- Connects one end of a row of three AA cells to a lead. The same piece serves the plus end and the minus end.
- Datum: the axis of its cell, on the bay's end wall; u along the row, v towards the battery door, in mm.
- Two plastic pegs, 1.6 dia, at u = -5 and +5, are melted over it into heads 2.4 dia.
- At the plus end a cell's pip, 5.1 dia, presses on the middle. At the minus end a coil spring, 4.9 dia, is soldered there; 3 to 5 N.
- The next contact starts at u = -8.2.
- The bay's inner wall lies at v = -7.4 to -9.2, with a notch 5.2 wide centred on u = -4.6. Beyond it a lead or a 0.6 dia fuse leg is soldered on.
- 0.56 A running, 1.2 A with the motor stalled.
- Dry indoor air; 300,000 a year.

A flat strip does the whole job, because the wall backs it and the spring is a separate piece. It is stamped from 0.3 mm DC01 steel, then nickel plated so that it takes solder and does not rust.

The pad is 13 x 7.6 mm. That covers both pegs, with 1.8 mm holes, and stays 1.7 mm from the next contact. The middle is left plain for the pip or the spring.

A 2 mm tail runs through the notch to v = -12.2, so the soldering is done outside the bay. Its 0.65 mm eye takes the fuse's leg. Beside the eye 1.35 x 0.3 = 0.4 mm² of steel remains, so a stalled motor puts 3 A/mm² through it.

The outer corners are rounded.

CAD program (build123d, mm):

```python
"""End contact."""

from functools import cache
from math import atan2, cos, tan
from build123d import *

RUN = 0.2
CELL_PITCH = 14.7
CONTACT_T, CONTACT_L, CONTACT_W = 0.3, 13, 7.6  # for each cell
PEG_D = 1.6
PEG_PITCH = 10
TAIL_AT = 4.6
TAIL_W = 2
TAIL_END = -12.2
TAIL_EYE = -11.2
EYE_D = 0.65


def outline(corners, inset=0):
    """A face through corners (u, v) or (u, v, radius), set in all round."""
    points = [Vector(c[0], c[1]) for c in corners]
    way = 1 if sum(a.cross(b).Z for a, b in zip(points, points[1:] + points[:1])) > 0 else -1
    stops = []
    for k, corner in enumerate(corners):
        before, after = (points[k] - points[k - 1]).normalized(), (points[(k + 1) % len(points)] - points[k]).normalized()
        turn = atan2(before.cross(after).Z, before.dot(after))
        left = Vector(-before.Y - after.Y, before.X + after.X).normalized()
        tip = points[k] + left * (way * inset / cos(turn / 2))
        if len(corner) == 2:
            stops.append([tip])
            continue
        hand = 1 if turn > 0 else -1
        radius = max(corner[2] - hand * way * inset, 0.15)
        leg = radius * tan(abs(turn) / 2)
        stops.append([tip - before * leg, tip + left * (hand * radius * (1 / cos(turn / 2) - 1)), tip + after * leg])
    edges = []
    for stop, following in zip(stops, stops[1:] + stops[:1]):
        if len(stop) == 3:
            edges.append(Edge.make_three_point_arc(*stop))
        edges.append(Edge.make_line(stop[-1], following[0]))
    return Face(Wire(edges))


def contact(base, cells, eyes=()):
    """A flat strip on its pegs; x runs along the bay, y towards the door, z at the cells."""
    with BuildPart() as strip:
        extrude(outline(base), CONTACT_T, dir=(0, 0, 1))
        with GridLocations(CELL_PITCH, 0, cells, 1), GridLocations(PEG_PITCH, 0, 2, 1):
            Hole((PEG_D + RUN) / 2)
        for eye in eyes:
            with Locations(eye):
                Hole(EYE_D / 2)
    return strip.part


END_BASE = [(CONTACT_L / 2, -CONTACT_W / 2, 2), (CONTACT_L / 2, CONTACT_W / 2, 2), (-CONTACT_L / 2, CONTACT_W / 2, 2), (-CONTACT_L / 2, -1.5, 1), (-TAIL_AT - TAIL_W / 2, -CONTACT_W / 2, 1),
            (-TAIL_AT - TAIL_W / 2, TAIL_END, 0.5), (-TAIL_AT + TAIL_W / 2, TAIL_END, 0.5), (-TAIL_AT + TAIL_W / 2, -CONTACT_W / 2, 0.5)]
END_EYES = [(-TAIL_AT, TAIL_EYE)]


@cache
def make_end_contact():
    return contact(END_BASE, 1, END_EYES)


result = make_end_contact()
```
